- Carries the wrist's bend drive along the inside of a robot forearm.
- Datum: rear face of the rear bearing; forward is positive.
- Bearings with 20 mm bore: 0 to 12 mm, 256.5 to 263.5 mm, and 907 to 919 mm.
- Rear pulley: bore 20 mm, from −24 to 0 mm. A small bearing fills its first 6 mm.
- Front mitre gear: bore 20 mm, starts at 919 mm; its cone's apex is at 953 mm, where another gear crosses.
- Both are driven by keys 5 × 3 × 12 mm.
- A 12 mm shaft turns inside at its own speed, with a 14 mm bush at mid-length.
- Torque: 3 Nm at most. Speed: 4,200 rpm.
- Greased and enclosed; 20 a year.

Three newton metres are nothing for a 20 mm shaft: under 3 MPa in shear. Whirling is the real case. The longest span between bearings is about 653 mm. With a 14 mm bore and pinned ends the bare tube whirls near 6,900 rpm. A solid bar would do so near 5,700 rpm, so the bore that the inner shaft needs also helps.

I saw 954 mm from hardened shaft tube. It starts 17 mm behind the datum, 1 mm clear of the small bearing, and ends 16 mm short of the apex.

The outside is ground to 19.96 mm, so that bearings, pulley and gear slide on. Retaining compound then fixes the three bearings' inner rings, which would otherwise creep round on the turning shaft. Two keyseats 1.9 mm deep take the keys. Only about 1.1 mm of wall stays under them, which this torque allows.

The part in CadQuery (millimetres):

```python
"""Hollow shaft. z runs forward along its axis; the brief's datum, the rear face of the rear bearing, is at z = 153."""

import cadquery as cq

FOREARM = 1270
BEARINGS = {"6001": (12, 28, 8), "6002": (15, 32, 9), "6004": (20, 42, 12), "6202": (15, 35, 11), "6205": (25, 52, 15), "6804": (20, 32, 7), "6901": (12, 24, 6),
            "61812": (60, 78, 10), "61816": (80, 100, 10), "71918": (90, 125, 18)}
PLAY = 0.04  # comes off a pilot that slides into its seat

HOLLOW_KEY = (5, 3, 12)
BEND_PLANE = 129
SPINDLE_X = 153
BEND_APEX = -164
MITRE_BACK = 34
HOLLOW_D = 20
HOLLOW_BORE = 14


def key_depth(key):
    """Of the keyseat in the shaft, DIN 6885."""
    return {3: 1.9, 4: 2.5, 5: 3}[key[1]]


def key_seats(d, key, *zs):
    """The cutters of keyseats on a shaft's +x side, with their middles at zs."""
    return (
        cq.Workplane("YZ", origin=(d / 2 - key_depth(key), 0, 0))
        .pushPoints([(0, z) for z in zs])
        .slot2D(key[2], key[0], 90)
        .extrude(key[1])
    )


MITRE_KEY_Z = MITRE_BACK - 7
HOLLOW_ENDS = (BEND_PLANE + BEARINGS["6901"][2] + 1, FOREARM + BEND_APEX - 16)
HOLLOW_KEY_SEATS = (SPINDLE_X - 7, FOREARM + BEND_APEX - MITRE_KEY_Z)

shaft = (
    cq.Workplane("XY", origin=(0, 0, HOLLOW_ENDS[0]))
    .circle((HOLLOW_D - PLAY) / 2)
    .circle(HOLLOW_BORE / 2)
    .extrude(HOLLOW_ENDS[1] - HOLLOW_ENDS[0])
    .cut(key_seats(HOLLOW_D, HOLLOW_KEY, *HOLLOW_KEY_SEATS))
)

result = shaft
```
